Twelve of these a year, for the hinge and neck pivots of an outdoor drumming sculpture. Each lines a 6 mm seat in a printed plastic eye and runs on a shoulder screw of 3.96 mm.

There are two kinds of seat. A neck eye is 8.5 mm thick and takes two bushes, one from each face; it swings about 80°. A hinge ear has a seat 4.5 mm deep for one bush; it rocks a few degrees, 15 times a second. Between the eye's face and the next part there is 0.85 mm, and the bush has to take the side thrust there.

A blow loads the worst bush with about 70 N across, a drive stalled with the head up with about 200 N. The eye must not be strained, or it will creep. Expect damp air and little oiling.

A plastic eye would wear oval on a steel pin, so the bush is phosphor bronze, turned from bar. Seat, shoulder and bore come from one chucking and are therefore true to each other.

The body is 3.2 mm long, so two fit in the 8.5 mm eye without meeting. With the flange, and less the lead-ins, 3.2 mm of the bore carries: 200 N / (4 × 3.2 mm) = 16 MPa at that stall, which bronze bears at this slow motion.

A press fit would load the plastic for good. The outside is 5.94 mm, which leaves 0.06 mm for adhesive, and a groove 0.8 mm wide and 0.15 mm deep keys it. The flange, 8 mm across and 0.6 mm thick, takes side thrust and leaves 0.25 mm of end play. Both ends of the bore have a 0.3 mm lead-in for the pin.

CAD program (CadQuery, mm):

```python
"""Bush."""

import cadquery as cq

PIN_D = 4
BUSH_D = 6
BUSH_PLAY = 0.06
BUSH_L = 3.2
BUSH_LEAD = 0.3
BUSH_EDGE = 0.15
FLANGE_D = 8
FLANGE_T = 0.6
BUSH_RING = (0.8, 0.8, 0.15)  # from the flange, width and depth of a groove that keys the adhesive


def half_section(*points):
    """A closed outline of (radius, z), to be revolved about Z."""
    return cq.Workplane("XZ").polyline(points).close()


length = BUSH_L

r, outer, flange, lead = PIN_D / 2, (BUSH_D - BUSH_PLAY) / 2, FLANGE_D / 2, BUSH_LEAD
bush = half_section(
    (r, FLANGE_T - lead), (r + lead, FLANGE_T), (flange, FLANGE_T), (flange, 0), (outer, 0),
    (outer, BUSH_EDGE - length), (outer - BUSH_EDGE, -length), (r + lead, -length), (r, lead - length),
).revolve(360, (0, 0, 0), (0, 1, 0))
ring = (
    cq.Workplane("XY", origin=(0, 0, -BUSH_RING[0]))
    .circle(FLANGE_D / 2)
    .circle(outer - BUSH_RING[2])
    .extrude(-BUSH_RING[1])
)

result = bush.cut(ring)
```
